This part closes the top of a welded stainless oil tank, 210 x 400 mm outside, whose 3 mm wall is folded with a 7 mm outer radius at the two right corners and is square at the left. Measured from the front right corner, three fittings stand in a row 45 mm in from the right edge: a level probe with an M16 x 1.5 thread at 178, a filler breather M24 x 1.5 at 305, and at 365 a G3/4 hose end that brings back up to 68 L/min, with a 34 mm pipe hanging below it into the oil. The fittings are unscrewed for service, the hose tugs at its end, the tank stands outdoors where hands reach it, and 40 a year are wanted.

Three threads decide this lid. In 3 mm sheet each would need its own welded boss; a 9.53 mm plate holds them directly, with six turns for the two metric fittings and five for the G3/4 hose end. It is 304, like the tank it is welded to, so one TIG seam runs round the edge and nothing needs paint. The plate is laser-cut to 210 x 400 with 7 mm corners, which on the right follow the folded wall, then the three holes are drilled and tapped. The same thickness gives the return pipe a stiff root to be welded to, so a tug on the hose doesn't flex the lid. Its edges, drawn sharp, are to be broken 0.3 mm on both sides because people lean over it to fill the tank.

The part in CadQuery (millimetres):

```python
"""Tank lid. The origin lies outside the part: the lid's front right corner is at x = -1170, y = 60, with x to the right, y to the rear and the underside at z = 0."""

import cadquery as cq

SHEET = 3.04
HEAVY = 9.53
RETURN_PORT = 26.44
TANK_X = (-1380, -1170)
TANK_Y = (60, 460)
PROBE_AT, BREATHER_AT, RETURN_AT = (-1215, 238), (-1215, 365), (-1215, 425)

TANK_BEND = 4

result = (
    cq.Workplane("XY")
    .box(TANK_X[1] - TANK_X[0], TANK_Y[1] - TANK_Y[0], HEAVY, centered=False)
    .translate((TANK_X[0], TANK_Y[0], 0))
    .edges("|Z")
    .fillet(TANK_BEND + SHEET)
)

for d, point in ((16, PROBE_AT), (24, BREATHER_AT), (RETURN_PORT, RETURN_AT)):
    result = result.cut(cq.Workplane("XY").moveTo(*point).circle(d / 2).extrude(HEAVY))
```
